Datum: the plane midway between the two discs, and the shaft's axis.
- A planet gear turns this shaft at 900 r/min with about 23 N m. It swings two discs round, each by 2 mm, in opposite directions.
- Needle cages, 38 mm bore and 20 mm wide, run directly on it at 0 to 20 mm each side, with 0.012 mm of play. Emergency load: 40 kN each.
- Beyond them: washers, 25.3 mm bore and 1.5 mm thick, then tapered bearing cones, 25 mm bore, at 21.5 to 43.5 mm each side. Both cones go on from the ends.
- Planet gear: at 59 to 70 mm on the upper side, internal spline of 15 teeth, module 1.5, shift 0.5, tips 21.5 mm. It is held by a 24 mm circlip below, and by a 1 mm washer and 19 mm circlip above.
- All shafts must be timed alike.
- 1,800 a year.

Needles run on the steel, so the shaft is 16MnCr5, turned, hobbed and carburised. Journals and both eccentrics are then ground in one clamping between centres. The centre holes for this are 60° cones, 4.25 mm wide at the mouth, with a 2 mm pilot that goes 4 mm deep from the end face. A 60° centre reaches 3.68 mm in, so it seats on the cone. In a plain 90° cone, 4 mm wide and 2 mm deep, it would stand on its point.

Diameters step down towards the gear end, so that everything slides on. The journals are ground to m5, 25.008 to 25.017 mm, for a press fit, the spline is 24 mm over its tips, and the end stub 19 mm. The model's journals of 25.02 mm show the mean interference, as the cones' bores come slightly under 25 mm. The upper cone therefore passes over the spline.

The eccentrics are 37.988 mm across, which gives the needles their 0.012 mm. A 2 mm groove between them, and an undercut beside each journal's shoulder, let the grinding wheel run out.

A 3 mm index hole in the short end is the datum for both throws and for the spline. One spline gap lies over the lower throw on every shaft, which times them alike.

The model, in build123d:

```python
"""Crankshaft."""

import math
from build123d import *

LEAD_IN = 1
EDGE = 0.5
RELIEF_W, RELIEF_DEPTH = 2, 0.4  # wheel relief at ground shoulders
DRILL_POINT = 0.3  # its length, in diameters
MAIN_W = 22
PULLER_GAP = 2
SEAL_W = 15
ECCENTRICITY = 2
STAGE_W = 40  # room for pins and discs between the main bearings
HOUSING_Z = 2
SEAL_TOP_Z = HOUSING_Z + SEAL_W
SHOULDER_Z = SEAL_TOP_Z + PULLER_GAP
STAGE_Z = SHOULDER_Z + MAIN_W
STAGE_MID_Z = STAGE_Z + STAGE_W / 2
CONE_BORE = 25
TAPER_W = 22
JOURNAL_D = CONE_BORE + 0.02  # the mean interference of an m5 seat
NEEDLE_BORE = 38
NEEDLE_W = STAGE_W // 2
NEEDLE_PLAY = 0.012  # bores H6, eccentrics g5, and the needles' grade is picked to leave this
ECCENTRIC_D = NEEDLE_BORE - NEEDLE_PLAY
WASHER_T = 1.5
CUP_REACH = NEEDLE_W + WASHER_T + TAPER_W  # from the middle of the stage to the back of a cup
PLANET_TEETH = 45
PRESSURE_ANGLE = 20
PLANET_W = 10
PLANET_TOP_Z = 135
DISH_DEPTH = 4
HUB_L = 5
PLANET_Z = PLANET_TOP_Z - PLANET_W
SPLINE_MODULE = 1.5
SPLINE_TEETH = PLANET_TEETH // 3
SPLINE_SHIFT = 0.5
SPLINE_D = 24
STUB_D, STUB_TOP_Z = 19, 139
CENTRE_HOLE_D, CENTRE_PILOT_D, CENTRE_PILOT_DEPTH = 4.25, 2, 4  # for 60° centres; the pilot clears their points
CENTRE_CONE_DEPTH = (CENTRE_HOLE_D - CENTRE_PILOT_D) / 2 / math.tan(math.radians(30))
CENTRE_HOLE = [  # (diameter, depth) from the drill's point out to the mouth
    (0, CENTRE_PILOT_DEPTH + DRILL_POINT * CENTRE_PILOT_D), (CENTRE_PILOT_D, CENTRE_PILOT_DEPTH),
    (CENTRE_PILOT_D, CENTRE_CONE_DEPTH), (CENTRE_HOLE_D, 0)]
GEAR_WASHER_T = 1
CLIP_GROOVE_W = 1.3
STUB_GROOVE_D = 18
SPLINE_GROOVE_D = 22.9
WAIST_D, NECK_FILLET = 33, 1  # the waist is the wheel relief between the eccentrics
INDEX_D, INDEX_R, INDEX_DEPTH = 3, 7, 5  # a hole in the short end, the datum of both throws and of the spline
STUB_GROOVE_Z = PLANET_TOP_Z - DISH_DEPTH + GEAR_WASHER_T - STAGE_MID_Z
JOURNAL_END = CUP_REACH + LEAD_IN
CRANK_TOP = STUB_TOP_Z - STAGE_MID_Z
SPLINE_TOP = PLANET_TOP_Z - DISH_DEPTH - STAGE_MID_Z
HUB_FOOT = PLANET_Z - HUB_L - STAGE_MID_Z
SPLINE_FOOT = HUB_FOOT - 4
SPLINE_PHASE = 180 / SPLINE_TEETH  # a gap of the spline lies over the lower throw


def polar(radius, angle):
    return radius * math.cos(math.radians(angle)), radius * math.sin(math.radians(angle))


def half_section(*corners):
    """The half section of a round piece, from corners (diameter, z) or (diameter, z, chamfer)."""
    points = [Vector(c[0] / 2, c[1]) for c in corners]
    outline = []
    for k, (corner, point) in enumerate(zip(corners, points)):
        neighbours = points[k - 1], points[(k + 1) % len(points)]
        outline += [point + (n - point).normalized() * corner[2] for n in neighbours] if len(corner) > 2 else [point]
    with BuildSketch(Plane.XZ, mode=Mode.PRIVATE) as section:
        with BuildLine():
            Polyline(outline, close=True)
        make_face()
    return section.sketch


def ring_section(bore, outside, z0, z1, edge=None):
    corners = (bore, z0), (outside, z0), (outside, z1), (bore, z1)
    return half_section(*[(*c, edge) if edge else c for c in corners])


def drilled_up(diameter, depth):
    """A blind hole that rises from z = 0 and ends in the drill's point."""
    with BuildPart(mode=Mode.PRIVATE) as hole:
        revolve(half_section((0, 0), (diameter, 0), (diameter, depth), (0, depth + DRILL_POINT * diameter)), Axis.Z)
    return hole.part


def round_groove(bottom_d, z, reach):
    """The half section of an outside groove with a full radius, open for reach from its bottom."""
    with BuildSketch(Plane.XZ, mode=Mode.PRIVATE) as section:
        with Locations(((bottom_d + reach) / 2, z)):
            SlotOverall(reach, RELIEF_W)
    return section.sketch


def wheel_relief(diameter, shoulder, way):
    """The undercut of a ground seat; way is 1 if the seat lies above its shoulder, -1 if below."""
    return round_groove(diameter - 2 * RELIEF_DEPTH, shoulder + way * RELIEF_W / 2, 2 * RELIEF_W)


def corner_break(diameter, z, size=EDGE):
    """What a chamfer takes off the top of a toothed rim."""
    return half_section((diameter - 2 * size, z), (diameter + 2 * size, z - 2 * size), (diameter + 2 * size, z))


def flank(module, teeth, shift, backlash, low, high, steps=4):
    """Points (radius, angle from the middle of the tooth) up an involute flank."""
    pitch_r = module * teeth / 2
    base_r = pitch_r * math.cos(math.radians(PRESSURE_ANGLE))

    def involute(radius):
        angle = math.acos(min(base_r / radius, 1))
        return math.tan(angle) - angle

    thickness = module * (math.pi / 2 + 2 * shift * math.tan(math.radians(PRESSURE_ANGLE))) - backlash
    half = thickness / (2 * pitch_r) + involute(pitch_r)
    radii = [low + (high - low) * k / steps for k in range(steps + 1)]
    return [(r, math.degrees(half - involute(r))) for r in radii]


def toothed_outline(module, teeth, shift, backlash, root_d, tip_d):
    """An involute gear or spline with a tooth on +X."""
    side = flank(module, teeth, shift, backlash, root_d / 2, tip_d / 2)
    pitch = 360 / teeth
    with BuildSketch(mode=Mode.PRIVATE) as outline:
        with BuildLine():
            for k in range(teeth):
                rising = [polar(r, k * pitch - a) for r, a in side]
                falling = [polar(r, k * pitch + a) for r, a in reversed(side)]
                Spline(rising)
                ThreePointArc(rising[-1], polar(tip_d / 2, k * pitch), falling[0])
                Spline(falling)
                ThreePointArc(falling[-1], polar(root_d / 2, (k + 0.5) * pitch), polar(root_d / 2, (k + 1) * pitch - side[0][1]))
        make_face()
    return outline.sketch


def hobbed_outline(module, teeth, shift, backlash, tip_d):
    return toothed_outline(module, teeth, shift, backlash, module * (teeth - 2.5 + 2 * shift), tip_d)


groove = STUB_GROOVE_Z
with BuildPart() as crank:
    revolve(half_section(
        *[(d, depth - JOURNAL_END) for d, depth in CENTRE_HOLE], (JOURNAL_D, -JOURNAL_END, LEAD_IN),
        (JOURNAL_D, JOURNAL_END, LEAD_IN), (STUB_D, JOURNAL_END),
        (STUB_D, groove), (STUB_GROOVE_D, groove), (STUB_GROOVE_D, groove + CLIP_GROOVE_W), (STUB_D, groove + CLIP_GROOVE_W),
        (STUB_D, CRANK_TOP, EDGE), *[(d, CRANK_TOP - depth) for d, depth in reversed(CENTRE_HOLE)]), Axis.Z)
    fillet([e for e in crank.edges().filter_by_position(Axis.Z, JOURNAL_END, JOURNAL_END).filter_by(GeomType.CIRCLE) if abs(2 * e.radius - STUB_D) < 1e-3], NECK_FILLET)
    for side in (-1, 1):
        with BuildSketch():
            with Locations((-side * ECCENTRICITY, 0)):
                Circle(ECCENTRIC_D / 2)
        extrude(amount=side * NEEDLE_W)
        chamfer(crank.edges().filter_by_position(Axis.Z, side * NEEDLE_W, side * NEEDLE_W).sort_by(SortBy.LENGTH)[-1], EDGE)
        revolve(wheel_relief(JOURNAL_D, side * NEEDLE_W, side), Axis.Z, mode=Mode.SUBTRACT)
    revolve(round_groove(WAIST_D, 0, 4 * ECCENTRICITY), Axis.Z, mode=Mode.SUBTRACT)
    with BuildSketch(Plane.XY.offset(SPLINE_FOOT)):
        add(hobbed_outline(SPLINE_MODULE, SPLINE_TEETH, SPLINE_SHIFT, 0, SPLINE_D), rotation=SPLINE_PHASE)
    extrude(amount=SPLINE_TOP - SPLINE_FOOT)
    revolve(corner_break(SPLINE_D, SPLINE_TOP), Axis.Z, mode=Mode.SUBTRACT)
    revolve(ring_section(SPLINE_GROOVE_D, JOURNAL_D, HUB_FOOT - CLIP_GROOVE_W, HUB_FOOT), Axis.Z, mode=Mode.SUBTRACT)
    with Locations((INDEX_R, 0, -JOURNAL_END)):
        add(drilled_up(INDEX_D, INDEX_DEPTH), mode=Mode.SUBTRACT)

result = crank.part
```
